- Holds the front spindle bearing and its seal in a headstock wall.
- Datum: the wall's outer face; inward is into the head.
- Sits in an insulating bush: bore 115 mm, 20 mm long, with a 2 mm flange of 150 mm diameter on the wall.
- Taper roller bearing 32012 (60 x 95 x 23), its large end flush with the datum. The cage needs 4 mm behind the outer ring, and the ring's shoulder may be bored to 86 mm at most.
- Shaft seal 80 x 100 x 10, ending 12 mm outside the datum.
- Six M6 on a 133 mm circle, in insulating sleeves 7.8 mm in diameter with 14 mm collars.
- Shaft behind the bearing: 60 mm. Grease must stay in.
- Loads: 1.3 kN radial, about 1 kN axial inward.
- 10 pieces a year.

Bearing and seal need to be in line, so one turned piece holds both. C45 gives a stiff, round seat that the plastic bush alone could not.

The spigot is 114.97 mm, 0.03 mm under its bush, and 31 mm long including the bush flange. The cup bore is 94.96 mm, a light press, with 10 mm of wall around it. Inward thrust lands on a shoulder 23 mm inside the datum. That shoulder is bored to 86 mm for 4 mm, which frees the cage. A 2 mm lip with a 61 mm bore follows and holds the grease, 0.5 mm clear of the shaft.

Outside, a flange of 150 mm diameter and 10 mm thickness takes the screws and houses the seal's full width. Its 8 mm holes accept the sleeves, so no screw touches the seat.

The seat is turned from hollow bar in two set-ups, drilled in a jig and blackened.

CAD program (build123d, mm):

```python
"""Front seat."""

import math
from build123d import *

DOWN = (Align.CENTER, Align.CENTER, Align.MAX)
CUT = Mode.SUBTRACT
LEAD = 0.5  # lead-in chamfer


def polar(r, angle):
    return (r * math.cos(math.radians(angle)), r * math.sin(math.radians(angle)))


def ring_of(circle, count, first=0):
    return [polar(circle / 2, first + 360 * k / count) for k in range(count)]


BEARING_W = 23
FRONT_BEARING = (60, 95, 16, 14.45)
SEAL_OD = 100
SEAL_W = 10
SEAT_D, SEAT_T, SEAT_BORE, SEAT_L = 150, 12, 115, 29
SEAT_SHOULDER, CAGE_ROOM = 4.5, 4  # mounting sizes of 32012: the cage stands out behind the outer ring
SEAT_HOLES, SEAT_HOLE = ring_of(133, 6), 8
SEAT_PLAY = 0.03
BUSH_FLANGE = 2


def on_face(points, z):
    return Locations(*[(x, y, z) for x, y in points])


def sink(d, deep):
    """A round hole that goes down from each place."""
    Cylinder(d / 2, deep, align=DOWN, mode=CUT)


def outline(steps):
    """(diameter, z) corners as (radius, z) points; a third number is that corner's chamfer."""
    points = [Vector(s[0] / 2, s[1]) for s in steps]
    out = []
    for k, s in enumerate(steps):
        near = (points[k - 1], points[(k + 1) % len(points)])
        out += [points[k] + (p - points[k]).normalized() * s[2] for p in near] if len(s) > 2 else [points[k]]
    return [(p.X, p.Y) for p in out]


def section(steps):
    with BuildSketch(Plane.XZ) as half:
        Polygon(*outline(steps), align=None)
    return half.sketch


def seat_steps(bearing):
    """z = 0 is the wall's face. The seal lies outside, the outer ring behind it, then a lip that keeps the grease."""
    shaft, cup, spigot, floor, room = bearing[0], bearing[1] - 0.04, SEAT_BORE - SEAT_PLAY, SEAT_T - SEAL_W, bearing[1] - 2 * SEAT_SHOULDER
    return [(shaft + 1, -SEAT_L), (spigot, -SEAT_L, 1), (spigot, BUSH_FLANGE), (SEAT_D, BUSH_FLANGE, LEAD), (SEAT_D, SEAT_T, 1), (SEAL_OD, SEAT_T, 1), (SEAL_OD, floor),
            (cup, floor, LEAD), (cup, -BEARING_W), (room, -BEARING_W), (room, -BEARING_W - CAGE_ROOM), (shaft + 1, -BEARING_W - CAGE_ROOM)]


FRONT_SEAT = seat_steps(FRONT_BEARING)
steps = FRONT_SEAT

with BuildPart() as seat:
    revolve(section(steps), Axis.Z)
    with on_face(SEAT_HOLES, SEAT_T):
        sink(SEAT_HOLE, SEAT_T)

result = seat.part
```
